One screw of a robot's side cover sits where the cover is sunk and lies at an angle to the frame. Something must fill the space between them so that the screw can be tightened without denting the cover.

- Datum: the point where the screw's axis meets the cover's inner face.
- The M5 screw is square to the cover.
- Along that axis the frame plate is 24.9 mm away. It is tilted 3.2° to the cover.
- Screw force: about 1 kN.
- The part must stay with the cover when that is taken off.
- Indoors, up to 40 °C. Two per robot, left and right: 800 a year.

The 3.2° tilt is what rules out a stock sleeve: a square end would touch the frame on one edge only and pull the cover askew. I make a 14 mm round spacer with one square end and one end cut at 3.2°. Its length is 24.9 mm on the axis and varies by 0.4 mm either way across the end.

Printed in PA12 powder, the oblique face costs nothing extra. A turned sleeve would need a second, angled cut, and 800 a year hardly repay a mould.

The 5.5 mm bore passes the screw. About 130 mm² remain, so 1 kN gives 7.7 MPa. The square end is bonded to the cover, which also keeps the oblique end turned the right way. Turned by 180°, the same piece fits the other side.

CAD program (FreeCAD, mm):

```python
"""Dish spacer. z = 0 is the cover's outer face, 3 mm outside the datum; z points outward along the screw."""

import math
import FreeCAD as App
import Part
from FreeCAD import Vector

WALL = 3                                # formed ABS covers
DISH_END, DISH_YAW = 310, 3.2                       # the dish runs out here, and deepens to the front
DISH_SCREW = (218, 665)
CLEAR = {3: 3.4, 4: 4.5, 5: 5.5, 6: 6.6, 8: 9}
TOWER_IN = 33                           # from the flank, the cover's face around the sunk part, to the frame plate


def tan(a):
    return math.tan(math.radians(a))


def rod(d, z0, z1):
    return Part.makeCylinder(d / 2, abs(z1 - z0), Vector(0, 0, min(z0, z1)))


def dish(y):
    """Depth of the dish's floor under the flank."""
    return max(DISH_END - y, 0) * tan(DISH_YAW)


spacer = rod(14, -WALL, -TOWER_IN)
spacer = spacer.cut(rod(CLEAR[5], 0, -TOWER_IN - 1))

# the foot is cut parallel to the flank, at the frame plate
plate = Part.makeBox(40, 40, 20, Vector(-20, -20, dish(DISH_SCREW[0]) - TOWER_IN - 20))
plate.rotate(Vector(0, 0, 0), Vector(0, 1, 0), DISH_YAW)
spacer = spacer.cut(plate)

result = spacer
Part.show(result)
```
